Two sliding rods move a welding head in and out; this part joins the head to the rods. The datum is midway between the rods, at their front: x points toward the carriage's middle, z up.

1. Rods: 10 mm across, at z 19 and -19, with M5 threads in their ends. They must be located as well as held.
2. Head: a flat pad in front, from x 29 to 63 and z -51 to -18, with M4 threads at x 36 and 56, z -44 and -25. It is screwed on from behind.
3. Behind, rod seals come within 1 mm of this part's rear face when the slide is in, so nothing may stand out there.
4. Worst load: 400 N upward on the torch, 87 mm ahead of the pad's face and up to 18 mm outward of the rods.
5. It moves with the weave, so keep it light. Outdoors, with spatter.
6. 200 a year.

The pad lies to the side of the rods and below their middle, so the part is a flat plate with an offset foot. I mill it from 8 mm 6061-T6, which is light enough for the weave, and anodise it.

Each rod end sits in a recess 2 mm deep, which locates it; a countersunk M5 screw from the front holds it. The head's four M4 screws lie in counterbores 4.2 mm deep in the rear face, so their heads are sunk and clear the seals.

The load bends the plate between the rods, where it is narrowest, 25 mm. Even if the whole moment acts there, 400 N x 91 mm = 36,400 N mm on 25 x 8² / 6 = 267 mm³ gives 136 MPa, about half of this alloy's yield strength.

The inner corners between foot and upright are rounded to 6 mm, which suits the cutter and spreads the stress.

The part in CadQuery (millimetres):

```python
"""Left head arm. Its origin is on the rear face, 2 mm behind the rods' front ends; y points to the rear."""

import cadquery as cq

CLEARANCE = {2.5: 2.9, 3: 3.4, 4: 4.5, 5: 5.5, 6: 6.6, 8: 9}
COUNTERBORE = {2.5: 5.2, 3: 6.5, 4: 8, 5: 10, 6: 11}
LEAD_IN = 0.5
PLAY = 0.04
SLIDE_Z = 59
SLIDE_X = 67
ROD_D = 10
ROD_Z = 19
ROD_SPIGOT = 2
ARM_T = 8
ARM_SINK = 4.2
HEAD_X = 21
CASE_HALF = (17, 24, 28)
NECK_TOP = 41
PAD_Z = 8
PAD_SCREWS = [(x, z) for x in (-10, 10) for z in (15, 34)]

RODS = [(0, -ROD_Z), (0, ROD_Z)]
ARM_SCREWS = [(HEAD_X - SLIDE_X + x, z - SLIDE_Z) for x, z in PAD_SCREWS]


def countersunk(part, plane, points, screw):
    """For ISO 10642 heads."""
    mouth = round(2.24 * screw + 0.04, 1)
    return part.copyWorkplane(plane).pushPoints(points).cskHole(CLEARANCE[screw], mouth, 90)


def bored(part, plane, points, d, depth):
    """A seat with its lead-in."""
    part = part.copyWorkplane(plane).pushPoints(points).circle(d / 2).cutBlind(depth)
    return (
        part.faces(">Y")
        .edges("%CIRCLE")
        .filter(lambda e: abs(e.radius() - d / 2) < 0.001)
        .chamfer(LEAD_IN)
    )


inner, low, high = HEAD_X - CASE_HALF[0] - SLIDE_X, PAD_Z - SLIDE_Z, NECK_TOP - SLIDE_Z

part = (
    cq.Workplane("XZ")
    .polyline([(inner, low), (-25, low), (-6, -33), (12, -33), (12, 31), (-13, 31), (-13, high + 14), (-27, high), (inner, high)])
    .close()
    .extrude(ARM_T)
    .edges("|Y and (not (<X or >X or >Z))")
    .fillet(6)
    .edges("|Y and (>X or >Z)")
    .fillet(3)
    .edges("|Y and <X")
    .fillet(2)
)
part = countersunk(part, cq.Workplane("XZ", origin=(0, -ARM_T, 0)), RODS, 5)
part = bored(part, cq.Workplane("XZ"), RODS, ROD_D + PLAY, ROD_SPIGOT)
part = (
    part.copyWorkplane(cq.Workplane("ZX"))
    .pushPoints([(z, x) for x, z in ARM_SCREWS])
    .cboreHole(CLEARANCE[4], COUNTERBORE[4], ARM_SINK)
)

result = part.mirror("YZ")
```
